- Fork that turns with a camera head's pan axis and carries the tilting camera ball.
- Datum: centre of the ball; x along the tilt axis, z up.
- Ball: radius 75, flats at x = ±55. Each flat has an arc groove of radius 32 for a 5 mm stop pin; tilt runs from −22° to 92°.
- Tilt bearings: 26 × 5, outer faces at x = ±64.
- Tilt motor: 28 square, 45 long, shaft 99 below the tilt axis, mounting face at x = 60. Four M2.5 on a 23 mm square. Its belt runs outside the fork and needs tensioning.
- Pan spindle: 25 across, top at z = −125, M4 cross screw at z = −136.
- Bowl round the foot: inner radius 86 at its rim, z = −75.
- Two side covers with tapping screws.
- Pan home: magnet 6 × 3 in the foot's underside, at x = −48, y = −22. Tilt home: Hall sensor 10 × 12 × 4 in the outer face of the −x arm, at y = 24, z = −30.
- Wires come up through the spindle, leave the foot on the −x side and enter the ball along the tilt axis.
- Tilt torque up to 0.45 N m. Rain.
- Ten a year.

Fork, motor mount and spindle hub in one piece keep both axes square to each other. Sintered PA12 makes that shape without tooling, and the two bearing seats are then reamed in a jig to 26.05, for bonding. The program draws them at 25.5, as sintered: at the finished size they would leave the reamer no stock. Sintering holds about ±0.3, so at least 0.25 on the diameter is left to ream.

The arms are 8 thick and 98 wide, 1 mm clear of the ball's flats. Each bearing seat is 5 deep, with 3 mm of arm left as a shoulder. Below, a cradle clears the ball by 1.5 and drains through a 5 mm hole.

Holes 32 from the tilt axis take the stop pins. Full motor torque puts only 14 N on one.

The motor enters through a rear window. Slots in its 3.5 mm wall give 1.5 of travel for the belt. The hub grips 21 mm of spindle, and the foot stays within radius 84, inside the bowl's rim.

CAD program (CadQuery, mm):

```python
"""Yoke."""

import cadquery as cq

COLLAR_Z = 1374
FLOOR_T = 5
SPACER_H = 65
TILT_Z, BALL_R, BALL_X, CHEEK_X, YOKE_R, YOKE_FOOT = 1625, 75, 55, 64, 79, -122
ARM_R, SILL_Z, SILL_CORNER_R, COVE_R = 49, -52, 20, 24  # the yoke's arms stand on a sill that sweeps out to the bowl's rim
TILT_CENTRES = 99
TILT_PIN_R = 32
TILT_PIN_D = 5
CLEAR = {2: 2.4, 2.5: 2.9, 2.9: 3.4, 3: 3.4, 3.5: 4.1, 4: 4.5, 5: 5.5, 6: 6.6, 8: 9, 10: 11, 12: 13, 14: 15}


def block(xs, ys, zs):
    size = [abs(b - a) for a, b in (xs, ys, zs)]
    return cq.Workplane("XY").box(*size).translate((sum(xs) / 2, sum(ys) / 2, sum(zs) / 2))


def turned(profile):
    """Revolves (r, z) corners about z; (r, z, radius) is reached on an arc."""
    section = cq.Workplane("XZ").moveTo(*profile[0])
    for r, z, *radius in profile[1:]:
        section = section.radiusArc((r, z), radius[0]) if radius else section.lineTo(r, z)
    return section.close().revolve(360, (0, 0, 0), (0, 1, 0))


SPINDLE_TOP = 56
HUB_SCREW_Z = 45
HEAD_RISE = TILT_Z - COLLAR_Z - FLOOR_T - SPACER_H
PAN_HOME = (-48, -22)
TILT_HOME = (24, -30)
TILT_MOTOR_X = CHEEK_X - 4
TILT_MOTOR_WALL = 3.5
CHEEK_SCREWS = [(s * y, z) for s in (1, -1) for y, z in ((27, 26), (38, -31))]
BRIDGE_H = 3
TILT_SEAT = 25.5  # as sintered; reamed in a jig to 26.05

hub_foot, gap = HUB_SCREW_Z - HEAD_RISE - 10, BALL_X + 1

cradle = (
    cq.Workplane("XY")
    .sphere(BALL_R + 1.5)
    .rotate((0, 0, 0), (0, 1, 0), 90)
    .intersect(block((-gap, gap), (-90, 90), (-90, 90)))
)

room = (
    cq.Workplane("XY", origin=(0, 0, YOKE_FOOT + 5))
    .circle(142 / 2)
    .extrude(-80 - (YOKE_FOOT + 5))
    .intersect(block((4 - CHEEK_X, CHEEK_X - 4), (-90, 90), (-130, 0)))
    .union(block((-45, 45), (0, 90), (YOKE_FOOT + 5, -83)))  # the motor goes in from behind
)

flank = (
    cq.Workplane("YZ")
    .moveTo(-ARM_R, 0)
    .threePointArc((0, ARM_R), (ARM_R, 0))
    .lineTo(ARM_R, SILL_Z)
    .radiusArc((ARM_R + COVE_R, SILL_Z - COVE_R), -COVE_R)
    .lineTo(90, SILL_Z - COVE_R)
    .lineTo(90, -130)
    .lineTo(-90, -130)
    .lineTo(-90, SILL_Z - COVE_R)
    .lineTo(-ARM_R - COVE_R, SILL_Z - COVE_R)
    .radiusArc((-ARM_R, SILL_Z), -COVE_R)
    .close()
    .extrude(CHEEK_X, both=True)
)

yoke = turned([
    (0, YOKE_FOOT),
    (YOKE_R - 4, YOKE_FOOT),
    (YOKE_R + 5, -78),
    (YOKE_R + 1, -48, 140),
    (YOKE_R, 0),
    (62, ARM_R + 1, -YOKE_R),
    (0, ARM_R + 1),
]).intersect(flank)

opening = (
    cq.Workplane("XZ", origin=(0, 0, SILL_Z + 85))
    .rect(2 * gap, 170)
    .extrude(90, both=True)
    .edges("|Y")
    .fillet(SILL_CORNER_R)
)
yoke = yoke.cut(opening).cut(cradle)

# rain leaves the ball's cradle for the bowl, beside the motor's opening
drain = (
    cq.Workplane("XZ", origin=(0, 90.5, 0.5 - BALL_R))
    .circle(5 / 2)
    .extrude(90.5)
    .rotate((0, 0, 0), (0, 0, 1), 38)
)
yoke = yoke.cut(drain).cut(room)

# hub
yoke = yoke.union(
    turned([(0, hub_foot), (20, hub_foot), (20, YOKE_FOOT - 8), (42, YOKE_FOOT), (0, YOKE_FOOT)])
)
yoke = yoke.cut(
    turned([
        (0, hub_foot),
        (13.6, hub_foot),
        (12.6, hub_foot + 1),
        (12.6, SPINDLE_TOP - HEAD_RISE),
        (8, SPINDLE_TOP - HEAD_RISE),
        (10, YOKE_FOOT + 6),
        (0, YOKE_FOOT + 6),
    ])
)
hub_screw = cq.Workplane("XZ", origin=(0, 18.5, HUB_SCREW_Z - HEAD_RISE)).circle(CLEAR[4] / 2).extrude(8.5)
hub_screw_head = cq.Workplane("XZ", origin=(0, 23, HUB_SCREW_Z - HEAD_RISE)).circle(9 / 2).extrude(5)
yoke = yoke.cut(hub_screw).cut(hub_screw_head)

# 6803 bearings, bonded in
seat = cq.Workplane("YZ", origin=(CHEEK_X - 5, 0, 0)).circle(TILT_SEAT / 2).extrude(6)
yoke = yoke.cut(seat).cut(seat.mirror("YZ"))

# holes through both cheeks
yoke = yoke.cut(cq.Workplane("YZ").circle(23.5 / 2).extrude(CHEEK_X + 1, both=True))
yoke = yoke.cut(
    cq.Workplane("YZ").center(TILT_PIN_R, 0).circle((TILT_PIN_D + 0.1) / 2).extrude(CHEEK_X + 1, both=True)
)
yoke = yoke.cut(
    cq.Workplane("YZ").pushPoints(CHEEK_SCREWS).circle(2.3 / 2).extrude(CHEEK_X + 1, both=True)
)

# slots set the belt's tension
motor_boss = (
    cq.Workplane("YZ", origin=(TILT_MOTOR_X - 1, 0, -TILT_CENTRES))
    .slot2D(24.4, 22.4, 90)
    .extrude(6)
)
motor_screws = (  # NEMA 11
    cq.Workplane("YZ", origin=(TILT_MOTOR_X + TILT_MOTOR_WALL - 5, 0, -TILT_CENTRES))
    .rarray(23, 23, 2, 2)
    .slot2D(4.4, 2.9, 90)
    .extrude(6)
)
motor_recess = (
    cq.Workplane("YZ", origin=(TILT_MOTOR_X + TILT_MOTOR_WALL, 0, -TILT_CENTRES))
    .rect(30, 32)
    .extrude(5 - TILT_MOTOR_WALL)
    .edges("|X")
    .fillet(3)
)
yoke = yoke.cut(motor_boss).cut(motor_screws).cut(motor_recess)
yoke = yoke.cut(
    cq.Workplane("YZ", origin=(-CHEEK_X - 1, 0, -TILT_CENTRES)).circle(30 / 2).extrude(7)
)

# home sensors
tilt_home = (
    cq.Workplane("YZ", origin=(-CHEEK_X - 1, TILT_HOME[0], TILT_HOME[1] - 10))
    .rect(12, 34)
    .extrude(6)
    .edges("|X")
    .fillet(2)
)
pan_home = cq.Workplane("XY", origin=(*PAN_HOME, YOKE_FOOT - 1)).circle(6.2 / 2).extrude(4)
yoke = yoke.cut(tilt_home).cut(pan_home)

# a bridge for a cable tie, with the bundle upright
yoke = yoke.union(block((-CHEEK_X - BRIDGE_H, -CHEEK_X + 1), (-1.5, 1.5), (-64, -56)))
yoke = yoke.cut(block((-CHEEK_X - 1.5, -CHEEK_X), (-2, 2), (-61.7, -58.3)))

result = yoke
```
